- Carries the guide rollers of a lift carriage that runs on an 80 mm wide post. 240 yearly.
- Datum: mid-plate, level with the hoist shafts. Positions: across, up.
- The post is 5.5 mm off the outer face. Belt idlers run 0.4 off the inner one.
- Four roller plates, 9.5 thick, centred at 18 and 300 up: M8 at (±108, ±33) and (±95, 0) from there. Roller screws protrude 2.5 mm at (±65, ±34). Each roller: 1.2 kN sideways.
- A thrust roller, 50 × 28, passes through at (0, 318). Its block: M6, 27.7 at 300, 336.
- Pins and spacers, M8: (±408, 294), (±46, 254), (±135, 187), (±408, 138), (±226, 298), (±226, 120), (±365, −10), (±124, ±40), (±18, −36), (±90, −36).
- M5: tilt pad (±20, −10), sensor flag (215, 11).
- Belt anchors fill the space beyond ±440, below 86.

The post passes 5.5 mm from one face and the idlers 0.4 mm from the other. So all the M8 screws for pins and spacers are countersunk from the post's side, and no head stands out on the idlers' side.

Thickness comes from the roller plates. Their M8 screws need thread in this plate, and 9.53 mm of 6061 gives about 8.5 of engagement after an 18 mm screw has passed the roller plate. That holds the rollers' 1.2 kN easily. The deep countersinks also fit in it.

It is laser-cut, then drilled and tapped, and anodised. An opening of 40 by 58 lets the thrust roller through to the post. Holes of 9 clear the roller screws' tips. The outline steps in to 385 below the shoulders to pass the belt anchors at the bottom of the stroke, and windows between the hole groups save weight.

CAD program (build123d, mm):

```python
"""Outer end plate, drawn as seen from the post. Heights here are 1530 more than in the brief, whose datum is level with the hoist shafts (HOIST_Z)."""

import math
from build123d import *

Z = Vector(0, 0, 1)
BOTH = (1, -1)
UP = (Align.CENTER, Align.CENTER, Align.MIN)
GAUGE = 3.04
HEAVY = 9.53
BAR_M = 25.4
BAR_L = 31.75
CLEAR = {3: 3.4, 4: 4.5, 5: 5.5, 6: 6.6, 8: 9.0, 10: 11.0}
SINK = {5: 11.3, 8: 18.0}  # countersinks for ISO 10642
GRID = 40
PAIR = (-GRID / 2, GRID / 2)
POST = 80
POST_Y = 529
BAY_Y = POST_Y - POST / 2
END_HALF = 468
END_TOP = 1849
CREST = 1890
END_SHOULDER = 1640
ROLLER_D = 50
ROLLER_W = 28
ROLLER_NECK = 1
THROW = 1
ROLLER_Y, ROLLER_PAIRS, ROLLER_RISE = GRID + ROLLER_D / 2 + 0.05, (1548, 1830), 33
BUSH_HOLES, ROLLER_PLATE_HOLES = [(ROLLER_Y, s * (ROLLER_RISE + THROW)) for s in BOTH], [(108, ROLLER_RISE), (95, 0), (108, -ROLLER_RISE)]
THRUST_Z = 1848
TILT_PAD_Z = 1520
THRUST_BLOCK_Y = ROLLER_W / 2 + ROLLER_NECK + BAR_M / 2
THRUST_HOLES = [(THRUST_BLOCK_Y, THRUST_Z + d) for d in (-18, 18)]
BELT_T = 4.5
BELT_PITCH = 10
TOOTH_H = 2.5
ANCHOR_TEETH = 7
TOOTHED_PLATE = (50, ANCHOR_TEETH * BELT_PITCH, 15)
STEP_DEEP = 11
BLOCK_FACE = BAY_Y - GAUGE - BAR_L
BELT_BACK = BLOCK_FACE + STEP_DEEP - TOOTHED_PLATE[2] + TOOTH_H - BELT_T
IDLER_R = 28.4
DRIVE_R = 36.4
BACK_R = 40
MODULE, HOIST_TEETH, HOIST_Z = 2, 54, 1530
HOIST_Y = MODULE * HOIST_TEETH / 2
OMEGA = [(BELT_BACK - BACK_R, 1824, BACK_R, -1), (HOIST_Y - DRIVE_R + IDLER_R, 1784, IDLER_R, 1), (HOIST_Y, HOIST_Z, DRIVE_R, 1),
         (HOIST_Y + DRIVE_R + BELT_T + BACK_R, 1717, BACK_R, -1), (BELT_BACK - BACK_R, 1668, BACK_R, -1)]  # y, z, radius, on the teeth or on the back
IDLERS = [wheel for wheel in OMEGA if wheel[1] != HOIST_Z]
SPACER_D = 15.875
KEEPER_REACH = (DRIVE_R + BELT_T + 1.5 + SPACER_D / 2) * math.cos(math.radians(45))  # two spacers stand 1.5 under each drive pulley's belt, so that its teeth can't climb out
KEEPERS = [(s * HOIST_Y + k * KEEPER_REACH, HOIST_Z - KEEPER_REACH) for s in BOTH for k in BOTH]
END_BOLTS = [(s * y, z) for s in BOTH for y, z in ((226, 1828), (226, 1650), (365, 1520))]
CASE_BOLT_Y = 124
CASE_BOLTS = [(s * CASE_BOLT_Y, HOIST_Z + d) for s in BOTH for d in (-40, 40)]
HOME_SENSOR = (215, 190)
HOME_FLAG = (HOME_SENSOR[0], 1541)  # what the home sensor sees of the carriage


def rounded(points, radius=0):
    """A face within these corners; a third number is that corner's radius."""
    corners = [Vector(p[0], p[1]) for p in points]
    edges, ends = [], []
    for k, here in enumerate(corners):
        r = points[k][2] if len(points[k]) > 2 else radius
        back, on = (corners[k - 1] - here).normalized(), (corners[(k + 1) % len(corners)] - here).normalized()
        half = math.acos(max(-1, min(1, back.dot(on)))) / 2
        reach = r / math.tan(half) if half < 1.57 else 0
        ends.append((here + back * reach, here + on * reach))
        if reach:
            edges.append(Edge.make_three_point_arc(ends[-1][0], here + (back + on).normalized() * (r / math.sin(half) - r), ends[-1][1]))
    edges += [Edge.make_line(a[1], b[0]) for a, b in zip(ends, ends[1:] + ends[:1]) if (a[1] - b[0]).length > 1e-6]
    face = Face(Wire(edges))
    return face if face.normal_at().Z > 0 else -face


def mirrored(half):
    """The corners of a symmetric outline from those of its right half."""
    return list(half) + [(-p[0], *p[1:]) for p in reversed(half)]


def flipped(points, s):
    return [(s * p[0], *p[1:]) for p in points]


def oblong(x0, x1, y0, y1, radius=0):
    return rounded([(x0, y0), (x1, y0), (x1, y1), (x0, y1)], radius)


def opening(x, y, length, height, radius):
    return oblong(x - length / 2, x + length / 2, y - height / 2, y + height / 2, radius)


def circles(points, d):
    with Locations(*points):
        Circle(d / 2, mode=Mode.SUBTRACT)


def drill(points, along, d, depth):
    with Locations(*[Plane(p, z_dir=along) for p in points]):
        Cylinder(d / 2, depth, align=UP, mode=Mode.SUBTRACT)


def countersink(points, along, d, depth):
    drill(points, along, CLEAR[d], depth)
    with Locations(*[Plane(p, z_dir=along) for p in points]):
        Cone(SINK[d] / 2, CLEAR[d] / 2, (SINK[d] - CLEAR[d]) / 2, align=UP, mode=Mode.SUBTRACT)


def end_plate_face(lower_half, windows):
    upper_half = [(END_HALF, END_SHOULDER, 4), (END_HALF, END_TOP, 4), (176, END_TOP, 20), (112, CREST, 20)]
    with BuildSketch() as face:
        add(rounded(mirrored(lower_half + upper_half), 8))
        for s in BOTH:
            add([oblong(s * y0, s * y1, z0, z1, 10) for y0, y1, z0, z1 in windows], mode=Mode.SUBTRACT)
            add(rounded(flipped([(345, 1592), (240, 1592), (200, 1552), (325, 1552)], s), 8), mode=Mode.SUBTRACT)
        add(opening(0, THRUST_Z, ROLLER_W + 12, ROLLER_D + 8, 5), mode=Mode.SUBTRACT)
    return face.sketch


UPPER_WINDOWS = [(130, 212, 1735, 1805), (240, 428, 1735, 1805)]
IDLER_HOLES = [(s * y, z) for s in BOTH for y, z, *_ in IDLERS]


def at_roller_pairs(holes):
    return [(s * y, z + d) for s in BOTH for z in ROLLER_PAIRS for y, d in holes]


face = end_plate_face([(136, 1476), (165, 1530), (225, 1530), (335, 1470), (385, 1470), (385, 1575)], UPPER_WINDOWS + [(240, 372, 1625, 1700), (20, 212, 1625, 1700)])
with BuildPart() as plate:
    with BuildSketch():
        add(face)
        add([rounded(flipped([(345, 1530), (290, 1530), (340, 1498)], s), 6) for s in BOTH], mode=Mode.SUBTRACT)
        circles(at_roller_pairs(ROLLER_PLATE_HOLES), 8)
        circles(at_roller_pairs(BUSH_HOLES), CLEAR[8])
        circles([(d, TILT_PAD_Z) for d in PAIR] + [HOME_FLAG], 5)
        circles(THRUST_HOLES, CLEAR[6])
    extrude(amount=HEAVY / 2, both=True)
    countersink([(y, z, HEAVY / 2) for y, z in IDLER_HOLES + END_BOLTS + CASE_BOLTS + KEEPERS], -Z, 8, HEAVY)

result = plate.part
```
